The cutting chamber of a granulator opens by tilting its upper half back 45°. This is that half's side wall, alike left and right. Datum: the rotor's axis, y rearward, z up.
- Below it stands a fixed cheek 15 thick, flush on the inside. The cheek's top edge is level at z 8 from y -195 to 25, rises at 11° to y 150, then steeply to z 55.6 at y 160, and is level to y 175.
- The hinge is at y 252, z 0. The wall must bear on the cheek far from it, so that the front shuts fully; a latch presses with 3 kN.
- The 59.94 shaft runs through the joint.
- It is welded between front and back walls (inner faces y ±205) and under a top plate at z 113.8.
- The left one carries a safety switch: M4 at y -182 and -162, z 19.8.
- Scrap rubs the inner face, and no paint may get into the regrind.
- 400 a year.

Closing on the right spot matters most here. In front of the shaft the foot is level and bears on the cheek. Behind the shaft it follows the cheek's slope with 0.2 of relief. Without that, a high spot of 0.1 at y 146 would hold the front open by 0.1 x 447/106 = 0.4. The front contact is about 165 x 15, so 3 kN presses with only 1.2 MPa.

For the same reason the foot is laser cut with stock, then milled after welding and stress relief, in one set-up with the hinge's bores.

S235 plate of 15 matches the cheek, so the two faces run flush. A round cut of 62 clears the shaft by 1. Toward the rear the edge stands back from the cheek's steep step, then runs at z 61.8, 6 over its top, so the wall swings out freely.

Both copies get the two M4 threads, which keeps them one part. The outside is painted; foot and inner face stay bare.

CAD program (FreeCAD, mm):

```python
"""Chamber side. Its foot is milled with the hinge's bores after welding. It bears on the cheek in front of the shaft only, far from the hinge.

z runs up from the floor here, so the rotor's axis lies at y 0, z 538.2; x runs through the plate's thickness.
"""

from math import radians, tan

import FreeCAD as App
import Part
from FreeCAD import Vector

BASE_TOP = 465
PLATE_T = 15
DECK_Z = BASE_TOP + PLATE_T
BED_Z = DECK_Z + 1
CHEEK_HORN_Y = (150, 160)
SHAFT_HOLE = 62
BEARING_H = 57.2
AXIS_Z = BED_Z + BEARING_H
CHAMBER_Y = 220
CHAMBER_TOP = 652
CHAMBER_IN = CHAMBER_Y - PLATE_T
BACK_OPENING_Z = 600
PARTING_Z, PARTING_KNEE, PARTING_SLOPE, PARTING_RELIEF, CHEEK_HORN_GAP = AXIS_Z + 8, 25, 11, 0.2, 4  # the line where cheek and chamber side part, and the gaps over it
LEAD_RISERS = [(-181, -172), (-137, -194)]  # x and y of two cables; the first is the safety switch's, and its y is the switch's middle
CHAMBER_SWITCH_Z = DECK_Z + 4
CHAMBER_SWITCH_SCREWS = [(x, 74) for x in (-10, 10)]


def bore(d, y, z):
    """A cylinder through the plate's thickness."""
    return Part.makeCylinder(d / 2, PLATE_T, Vector(0, y, z), Vector(1, 0, 0))


def parting(y, rise=0):
    """A point on the line where cheek and chamber side part, or so far over it: level in front of the shaft, rising behind."""
    return y, PARTING_Z + max(y - PARTING_KNEE, 0) * tan(radians(PARTING_SLOPE)) + rise


stock = 0

foot, crest = [y - CHEEK_HORN_GAP for y in CHEEK_HORN_Y]
sole = [parting(y, -stock) for y in (-CHAMBER_IN, PARTING_KNEE)] + [parting(y, PARTING_RELIEF - stock) for y in (PARTING_KNEE, foot)]
corners = [*sole, parting(foot, CHEEK_HORN_GAP), (crest, BACK_OPENING_Z), (CHAMBER_IN, BACK_OPENING_Z), (CHAMBER_IN, CHAMBER_TOP), (-CHAMBER_IN, CHAMBER_TOP)]
points = [Vector(0, y, z) for y, z in corners]
side = Part.Face(Part.makePolygon(points + points[:1])).extrude(Vector(PLATE_T, 0, 0))

crest_middle = Vector(PLATE_T / 2, crest, BACK_OPENING_Z)
side = side.makeFillet(5, [e for e in side.Edges if (e.CenterOfMass - crest_middle).Length < 1e-3])

screws = [bore(4, LEAD_RISERS[0][1] + y, CHAMBER_SWITCH_Z + z) for y, z in CHAMBER_SWITCH_SCREWS]  # the left side takes the chamber switch
for hole in [*screws, bore(SHAFT_HOLE, 0, AXIS_Z)]:
    side = side.cut(hole)

result = side
Part.show(result)
```
